- Carries from one number wheel of a counter to the next above it, and locks the upper wheel in between.
- Datum: the pinion's own axis, a fixed 1.0 mm steel axle; z = 0 on top of the lower wheel's drum. Both wheels turn on an axis 5.6 away.
- Lower wheel: locking disc, radius 4.25, z 0 to 0.6, with an 18° notch; at the notch, two carry teeth up to z 1.45.
- Upper wheel: gear of 20 teeth, module 0.4, shift −0.3, tip radius 4.3, z 1.6 to 2.5. One carry must turn it 36°.
- Drums of radius 4.35 lie below z 0 and from z 2.5 to 5.3.
- Light friction loads, dry, 121 °C steam.
- Needed: 120,000 a year.

Moving the upper wheel 36° means two of its 20 teeth. With 8 teeth on the pinion that is a quarter turn, which repeats the same resting position every time.

Four teeth are long and reach down beside the locking disc. Two of them lie on its rim and stop any rotation. The other four are cut short and start 0.17 mm above the disc. When the notch arrives, the carry teeth catch the pinion and a long tooth swings through.

The toothed part is 2.3 mm high between drums 2.5 mm apart, so the drums keep it in place along the axle. A plain hub, 2.24 mm across, rises 1.5 mm above the teeth and passes the upper drum with 0.13 mm to spare. Its free end takes the gate, away from the teeth.

PEEK runs dry on the steel axle and bears steam. It is injection moulded with all teeth in one mould half, so they stay aligned. The 1.06 bore leaves running clearance.

The model, in CadQuery:

```python
"""Pinion. Here z = 0 is its underside, 0.05 above the top of the lower wheel's drum."""

import math
import cadquery as cq

MODULE = 0.4
PINION_GEAR = (8, 0.3, 2.05, 1.17)
AXLE_D = 1
GEAR_H = 0.9
DRUM_TOP = 3.7
DISC_TOP = 4.3
WHEEL_H = 5.25


def polar(r, angle):
    return r * math.cos(math.radians(angle)), r * math.sin(math.radians(angle))


def teeth(count, shift, tip, root, height, z=0, only=None):
    """A gear from z up, with a tooth on +x; the flanks are arcs through the involute."""
    pitch = MODULE * count / 2
    base = pitch * math.cos(math.radians(20))
    involute = lambda r: math.degrees(math.sqrt((r / base) ** 2 - 1) - math.acos(base / r))
    half = lambda r: (82 + 42 * shift) / count + involute(pitch) - involute(r)
    middle = (2 * base + tip) / 3
    tooth = (
        cq.Workplane("XY", origin=(0, 0, z))
        .moveTo(*polar(root - 0.2, -half(base)))
        .lineTo(*polar(base, -half(base)))
        .threePointArc(polar(middle, -half(middle)), polar(tip, -half(tip)))
        .lineTo(*polar(tip, half(tip)))
        .threePointArc(polar(middle, half(middle)), polar(base, half(base)))
        .lineTo(*polar(root - 0.2, half(base)))
        .close()
        .extrude(height)
    )
    gear = cq.Workplane("XY", origin=(0, 0, z)).circle(root).extrude(height)
    for k in only or range(count):
        gear = gear.union(tooth.rotate((0, 0, 0), (0, 0, 1), 360 * k / count))
    return gear


PINION_H = WHEEL_H + GEAR_H - DRUM_TOP - 0.15
PINION_HUB = 1.5
SHORT_Z = DISC_TOP + 0.12 - DRUM_TOP  # underside of the short teeth

pinion = (
    teeth(*PINION_GEAR, PINION_H, only=(1, 3, 5, 7))
    .union(teeth(*PINION_GEAR, PINION_H - SHORT_Z, z=SHORT_Z, only=(0, 2, 4, 6)))
    .union(cq.Workplane("XY").circle(PINION_GEAR[3] - 0.05).extrude(PINION_H + PINION_HUB))
    .cut(cq.Workplane("XY").circle((AXLE_D + 0.06) / 2).extrude(PINION_H + PINION_HUB))
)

result = pinion
```
